Cross wall at the front of a floor robot's welded frame. It carries the nose shell and its sensors. Sizes are from the plane where the nose's bosses end, the centreline and the floor.
- Deck below: top at 160. Side frames: inner faces 280 each side, front edges 55 behind the plane.
- Nose: four 4.2 mm screws at ±170, heights 215 and 420.
- Line scanner: back on the plane, M3 at ±62, height 454.
- Depth camera, 90 wide: looks 40 degrees down; M3 at ±22.5, 10 ahead of the plane, height 431.
- Two distance sensors: look 28 degrees down; seats at ±204, 8 behind, height 278; two M3 each, 20 apart.
- Lid switch, M12: 150 to the right, 42 behind, height 519, leaning 11 degrees.
- Wiring of a front panel passes within ±120, heights 180 to 380.
- Load: 300 N down on a front corner. Dry indoor dust. 1,000 a year.

Five devices at four angles would mean a handful of welded brackets, each with its own error. I cut and bend them all from one 2 mm S235 sheet, so the laser sets their holes, and the press brake only the line and angle of each bend.

The wall is 450 wide and runs from the deck to 474. Wings at 45 degrees bring it out to the side frames, where 22 mm flanges lie on their inner faces for welding; a corner load goes down through them. The camera's tab, 92 wide, and the sensors' two tabs, 22 wide, are lanced out of windows in the wall. The lid switch gets a tab on the top edge with a 12.5 hole.

A window of 244 by 200 lets the panel's wiring through, and a 12 mm hole beside the camera takes its lead. Windows in the wings save weight. The sensors' tabs are bent last. It is powder-coated with the frame.

CAD program (CadQuery, mm):

```python
"""Front frame. Carries the nose and its sensors; lanced tabs tip depth camera and rangers down, and one on top holds the lid's switch.
The nose's bosses end at x = -580; +x is to the rear, +y to the right, and the floor is z = 0."""

import math
import cadquery as cq

SIDES = (-1, 1)  # left, right
sin, cos, tan = (lambda angle, f=f: f(math.radians(angle)) for f in (math.sin, math.cos, math.tan))
WALL = 3
LEDGE = 13
NOSE_X = -627
CHIN_X = -617
SEAM_CREST = (-78, 580)
SEAM_RISE = 8.8
BELT_Z = 156
SCALLOP_DEPTH = 12
FIELD_AT = (-97, 634)
FIELD_SLOPE = 11.2
SCANNER_Z = 454
CAMERA_Z = (372, 428)
CAMERA_TILT = 40
RANGER_Y = 204
RANGER_Z = 260
RANGER_TILT, RANGER_BACK, RANGER_PITCH, RANGER_TAB = 28, 39, 20, (22, 16)
SHELL_HOLE = 4.8
SHEET = 2
FRAME_Y = 282
FRONT_X = -580
FRONT_HALF = 225
DECK_Z = 160
FRAME_X = -525
NOSE_BOSSES = [(side * 170, z) for side in SIDES for z in (215, 420)]
DOOR_SWITCH = 12
LID_MAGNET = (-455, 150)
LID_TAB_H = -27
SENSOR_HOLE = 12


def front_x(z):
    seam_z = SEAM_CREST[1] - (SEAM_CREST[0] - NOSE_X) * tan(SEAM_RISE)
    return CHIN_X + (NOSE_X - CHIN_X) * (z - BELT_Z) / (seam_z - LEDGE - BELT_Z)


FIELD = cq.Plane((FIELD_AT[0], 0, FIELD_AT[1]), (cos(FIELD_SLOPE), 0, sin(FIELD_SLOPE)), (-sin(FIELD_SLOPE), 0, cos(FIELD_SLOPE)))
FRONT = cq.Plane((FRONT_X + SHEET, 0, 0), (0, -1, 0), (-1, 0, 0))  # looks at the nose, from the sheet's inner face
CAMERA = cq.Plane((front_x(CAMERA_Z[1]) + SCALLOP_DEPTH, 0, CAMERA_Z[1]), (0, -1, 0), (-cos(CAMERA_TILT), 0, -sin(CAMERA_TILT)))
RANGER = cq.Plane(
    (front_x(RANGER_Z) + SCALLOP_DEPTH + WALL / 2 + RANGER_BACK * cos(RANGER_TILT), 0, RANGER_Z + RANGER_BACK * sin(RANGER_TILT)),
    (0, -1, 0),
    (-cos(RANGER_TILT), 0, -sin(RANGER_TILT)),
)  # looks down through its window


def folded(line, low, high, plane="XY"):
    """A sheet that lies left of the line, from low to high over the plane, with bends of inner radius SHEET."""
    plane = cq.Plane.named(plane)
    points, far, bends = [cq.Vector(*p) for p in line], [], []
    for k, p in enumerate(points):
        a = (p - points[k - 1] if k else points[1] - p).normalized()
        b = (points[k + 1] - p if k + 1 < len(points) else p - points[k - 1]).normalized()
        q = p + cq.Vector(-a.y - b.y, a.x + b.x, 0) * (SHEET / (1 + a.dot(b)))
        far.append(q)
        if 0 < k < len(points) - 1:
            inner, outer = (q, p) if a.cross(b).z > 0 else (p, q)
            bends += [(inner, SHEET), (outer, 2 * SHEET)]
    outline = [(p.x, p.y) for p in points + far[::-1]]
    body = cq.Workplane(plane).workplane(offset=low).polyline(outline).close().extrude(high - low)
    for p, r in bends:
        middle = plane.toWorldCoords((p.x, p.y, (low + high) / 2)).toTuple()
        body = body.edges(cq.selectors.NearestToPointSelector(middle)).fillet(r)
    return body


def window(width, low, high, r=0, across=(0,)):
    """Openings in the front sheet, from height low to high."""
    opening = cq.Workplane(FRONT).pushPoints([(u, (low + high) / 2) for u in across]).rect(width, high - low).extrude(SHEET)
    return opening.edges("|X").fillet(r) if r else opening


def holes(d, places, plane, height=0):
    """Drills for the sheet that has a face at this height over the plane."""
    return cq.Workplane(plane).workplane(offset=height).pushPoints(places).circle(d / 2).extrude(2 * SHEET, both=True)


CAMERA_V = -14  # the depth camera's axis, down the slope of the plane CAMERA
FRAME_IN = FRAME_Y - SHEET
RANGER_SCREWS = [(u * RANGER_Y, v * RANGER_PITCH / 2) for u in SIDES for v in SIDES]
SCANNER_SCREWS = [(side * 62, SCANNER_Z) for side in SIDES]
CAMERA_SCREWS, CAMERA_BACK = [(side * 22.5, CAMERA_V + 1) for side in SIDES], -19.5
SENSOR_CABLE_HOLES = [(-72, CAMERA_Z[1] - 4)]

half = [(FRAME_X + 22, FRAME_IN), (FRAME_X, FRAME_IN), (FRONT_X, FRONT_HALF)]
tip = CAMERA.toWorldCoords((0, -4, CAMERA_BACK))
root_z = tip.z - (FRONT_X - tip.x) / tan(CAMERA_TILT)
ranger_tip = RANGER.toWorldCoords((0, -RANGER_TAB[1], 0))
ranger_root = RANGER.origin.z + (RANGER.origin.x - FRONT_X) / tan(RANGER_TILT)
tab_half = RANGER_TAB[0] / 2

frame = folded(half + [(x, -y) for x, y in reversed(half)], DECK_Z, 474)
frame = (
    frame.cut(window(244, 180, 380, 12))
    .cut(window(100, root_z - 4, 452, 2))
    .cut(window(36, 238, 398, 10, (-158, 158)))
    .cut(window(RANGER_TAB[0] + 6, RANGER_Z - 8, ranger_root + 3, across=(-RANGER_Y, RANGER_Y)))
)
for side in SIDES:
    wing = cq.Plane(
        ((FRONT_X + FRAME_X) / 2, side * (FRONT_HALF + FRAME_IN) / 2, 318),
        (0, 0, 1),
        (FRONT_HALF - FRAME_IN, side * (FRAME_X - FRONT_X), 0),
    )
    opening = cq.Sketch().rect(250, 40).vertices().fillet(15)
    frame = frame.cut(cq.Workplane(wing).placeSketch(opening).extrude(2 * SHEET, both=True))

frame = frame.union(folded([(tip.x, tip.z), (FRONT_X, root_z), (FRONT_X, root_z - 10)], -46, 46, "XZ"))
for y in (-RANGER_Y, RANGER_Y):
    line = [(FRONT_X, ranger_root + 10), (FRONT_X, ranger_root), (ranger_tip.x, ranger_tip.z)]
    frame = frame.union(folded(line, y - tab_half, y + tab_half, "XZ"))

end, y = FIELD.toWorldCoords((LID_MAGNET[0] + 13, 0, LID_TAB_H - SHEET)), LID_MAGNET[1]
line = [(FRONT_X + SHEET, 470), (FRONT_X + SHEET, end.z - (end.x - FRONT_X - SHEET) * tan(FIELD_SLOPE)), (end.x, end.z)]
frame = frame.union(folded(line, -y - 25, 25 - y, "XZ"))

frame = (
    frame.cut(holes(DOOR_SWITCH + 0.5, [LID_MAGNET], FIELD, LID_TAB_H))
    .cut(holes(SHELL_HOLE, NOSE_BOSSES, FRONT))
    .cut(holes(3.4, SCANNER_SCREWS, FRONT))
    .cut(holes(SENSOR_HOLE, SENSOR_CABLE_HOLES, FRONT))
    .cut(holes(3.4, CAMERA_SCREWS, CAMERA, CAMERA_BACK))
    .cut(holes(3.4, RANGER_SCREWS, RANGER))
)

result = frame
```
